A thin plastic cap closes the top of a lifting column, and it needs something solid to screw to.

Take the column's steel top plate as zero. It is 242 mm square, with a 30 mm vent hole centred 70 mm behind its middle, which must stay open. The cap's flat underside is at 60 mm. It is held by two M6 x 12 screws, 60 mm either side of the middle; each passes 3 mm of cap and a 1.6 mm washer. Inside, the cap leaves about 240 mm of width near its top.

The cap weighs little, but people will lean on it during service, and the column starts and stops all day. Make 24 a year.

Both screws can share one support, so a single bar replaces two separate posts and needs lining up only once. I saw it 170 mm long from 60 x 30 mm S235 flat bar, stood on its narrow side and welded to the top plate.

Its 60 mm height fills the space up to the cap, so tightening the screws does not bend the plastic. At 30 mm wide it ends 15 mm behind the middle, well short of the vent, whose edge starts at 55 mm.

The M6 threads are 14 mm deep. A 12 mm screw loses 4.6 mm to cap and washer and enters by 7.4 mm, so it never reaches the bottom. They are tapped after welding, which keeps them clean and in place.

CAD program (OpenSCAD, mm):

```openscad
// Cap bar. Heights count from the column's foot: the top plate's upper face, the brief's zero, lies at z = 1800.

$fn = 96;
eps = 0.01;

RAM_TOP = 1790;
RAM_TOP_T = 10;
COLUMN_TOP = 1815;
CAP_H = 48;
CAP_T = 3;
CAP_SCREWS = [-60, 60];
CAP_BAR = [170, 30];

CAP_UNDER = COLUMN_TOP + CAP_H - CAP_T;

// Blind tapped hole: the thread, two and a half pitches of core hole under it, and the drill's point.
module tap(size, pitch, depth) {
    core = (size - pitch) / 2;
    end = depth + 2.5 * pitch;
    rotate_extrude()
        polygon([
            [0, eps], [size / 2, eps], [size / 2, -depth],
            [core, -depth], [core, -end], [0, -end - 0.6 * core]
        ]);
}

difference() {
    translate([-CAP_BAR[0] / 2, -CAP_BAR[1] / 2, RAM_TOP + RAM_TOP_T])
        cube([CAP_BAR[0], CAP_BAR[1], CAP_UNDER - RAM_TOP - RAM_TOP_T]);

    for (x = CAP_SCREWS)
        translate([x, 0, CAP_UNDER])
            tap(size = 6, pitch = 1, depth = 14);
}
```
